This is the moving seal of a 0.5 ml glass syringe that works at 1.6 MPa.

Datum: the shoulder of the plunger rod, x toward the liquid.

- Barrel: glass, 5.00 ±0.01 mm bore. Tight seals overstress it.
- Rod: beyond the shoulder, a neck of 2.75 mm for 1.2 mm, then a stud of 3.35 mm that ends at x = 6. The piston must stay on under a 16 N pull, and the rod must be able to turn in it.
- An FKM O-ring lies in a groove of the stud, centred at x = 4.5 with a 1.9 mm root and 1 mm cord. It may be used to keep the seal pressed outward.
- At the end stop a flat face comes to x = 7.5, with a passage on the axis that is 2.1 mm wide at its mouth.
- Buffers, dilute acids, alcohols; 10 to 35 °C.
- 500 a year.

PTFE slides dry on glass and stands the liquids, but it creeps and shrinks in the cold. So the piston is a cup, with the O-ring inside to push it outward.

Four ribs do the sealing. They are 5.05 mm across, a 1 % squeeze that spares the glass, with grooves 0.35 mm deep between them. The third rib lies over the O-ring at x = 4.5. The cup is 3.4 mm across inside, which squeezes the cord 25 % and leaves 0.8 mm of wall under the two middle ribs.

Ribs and cup are turned in one chucking, so the wall is even. The rear rib starts oversize, at 5.4 mm. Once the cup is on the rod, a hot die swages it down and closes a 2.8 mm lip behind the stud. The lip bears on about 2.7 mm², so 16 N makes 6 MPa; its hold over time needs testing.

The body is 7 mm long, 0.5 mm short of the end face, with a small cone on its front.

CAD program (CadQuery, mm):

```python
"""Piston. A cup that slips over the rod's stud and O-ring. A hot sizing die then swages its rear rib in behind the barb."""

import math
import cadquery as cq

LEAD_IN = 0.3
BARREL_BORE = 5
SEAL_D = BARREL_BORE + 0.05                              # PTFE is squeezed 1%: more would overstress the glass
PISTON_L, PISTON_RIBS, PISTON_RIB_PITCH, PISTON_GROOVE_R, PISTON_GROOVE_DEPTH = 7, 4, 2, 0.5, 0.35
PISTON_TIP_D, PISTON_TIP_L, SEAL_CHAMFER = 1.6, 0.8, 0.2
CUP_D, CUP_DEPTH, LIP_D, LIP_L = 3.4, 6, 2.8, 1.2        # the piston is a cup whose lip closes behind the rod's barb


def half_section(*points, plane="XY"):
    """The half section of a round piece, from (place along the axis, diameter)."""
    return cq.Workplane(plane).polyline([(x, d / 2) for x, d in points]).close()


PISTON_GROOVE_XS = [PISTON_L / 2 + (k - (PISTON_RIBS - 2) / 2) * PISTON_RIB_PITCH for k in range(PISTON_RIBS - 1)]
PISTON_RIB_L = PISTON_GROOVE_XS[0] - PISTON_GROOVE_R
SWELL_D = round(math.sqrt(SEAL_D ** 2 + CUP_D ** 2 - LIP_D ** 2), 1)  # the rear rib before it is swaged
swaged = True

c = SEAL_CHAMFER
rear = [(0, SEAL_D - 2 * c), (c, SEAL_D)] if swaged else [(0, SWELL_D - 2 * c), (c, SWELL_D), (PISTON_RIB_L, SWELL_D), (PISTON_RIB_L, SEAL_D)]
mouth = [(0, LIP_D + 2 * LEAD_IN), (LEAD_IN, LIP_D), (LIP_L, LIP_D), (LIP_L, CUP_D)] if swaged else [(0, CUP_D + 2 * LEAD_IN), (LEAD_IN, CUP_D)]
body = half_section(
    (0, 0), *rear, (PISTON_L - c, SEAL_D), (PISTON_L, SEAL_D - 2 * c), (PISTON_L, PISTON_TIP_D), (PISTON_L + PISTON_TIP_L, 0)
).revolve(360, (0, 0, 0), (1, 0, 0))
grooves = (
    cq.Workplane("XY")
    .pushPoints([(x, SEAL_D / 2 - PISTON_GROOVE_DEPTH + PISTON_GROOVE_R) for x in PISTON_GROOVE_XS])
    .circle(PISTON_GROOVE_R)
    .revolve(360, (0, 0, 0), (1, 0, 0))
)
cup = half_section((0, 0), *mouth, (CUP_DEPTH, CUP_D), (CUP_DEPTH, 0)).revolve(360, (0, 0, 0), (1, 0, 0))
piston = body.cut(grooves).cut(cup)

result = piston
```
